A sailing boat's boom is a bare carbon tube, 16 mm in diameter, and lines and hands at the quay rub on it close to the mast. Provide a guard for the stretch from 130 to about 180 mm aft of the mast's axis. It goes on over the tube's free end before the end fitting. A metal bracket ends at 82 mm and the fitting at the clew begins at 730; nothing limits it sideways. It carries no load beyond the rubbing, but sees sun and salt all year. The workshop needs two a year.

A plain sleeve is enough, and wear is all it has to take. I print it in ASA, which stands sunlight, standing on end and solid, so it is round and has no hollow layers to wear into.

The bore is 16.4 mm: it slides some 600 mm along the tube without force, and the 0.2 mm left all round fills with epoxy. An outside of 22 mm gives a 2.8 mm wall to wear away before the carbon is touched. At 52 mm long it covers the stretch from 130 to 182. Both ends have 0.5 mm chamfers inside and out, so that a line doesn't catch on an edge.

The part in build123d (millimetres):

```python
"""Chafe sleeve, drawn standing on end: Z runs aft along the boom, and z = 0 is the end 130 mm aft of the mast's axis."""

from build123d import *

UP = (0, 0, 1)
AFT = (1, 0, 0)
LEAD_IN = 0.5
CLEAR = {2: 2.4, 3: 3.4, 4: 4.5, 5: 5.5, 8: 8.5}  # clearance holes
PRINT_PLAY = 0.4  # between a printed seat and what slides into it
BOOM_D = 16
SLEEVE_D, SLEEVE_BORE = 22, 16.25
CHAFE_X = (130, 182)


def at(point, axis=UP):
    """The place of a part whose z axis points along axis."""
    return Plane(point, z_dir=axis).location


def turned(*profile):
    """A solid of revolution about Z from its (radius, z) corners."""
    with BuildPart() as part:
        with BuildSketch(Plane.XZ):
            with BuildLine():
                Polyline(*profile, close=True)
            make_face()
        revolve(axis=Axis.Z)
    return part.part


def holes(places, diameter, length, centred=True):
    """Drill bodies along the z axis of each place: through its origin, or down from it."""
    return [place * Solid.make_cylinder(diameter / 2, length, Plane.XY.offset(-length / 2 if centred else -length)) for place in places]


def sleeve_profile(outside, bore, length):
    r, b, c = outside / 2, bore / 2, LEAD_IN
    return [(b + c, 0), (r - c, 0), (r, c), (r, length - c), (r - c, length), (b + c, length), (b, length - c), (b, c)]


CHAFE_SLEEVE = (CHAFE_X[1] - CHAFE_X[0], [], BOOM_D + PRINT_PLAY)


def boom_sleeve(length, bolts, bore=SLEEVE_BORE):
    with BuildPart() as sleeve:
        add(turned(*sleeve_profile(SLEEVE_D, bore, length)))
        for z in bolts:
            add(holes([at((0, 0, z), AFT)], CLEAR[5], 2 * SLEEVE_D), mode=Mode.SUBTRACT)
    return sleeve.part


result = boom_sleeve(*CHAFE_SLEEVE)
```
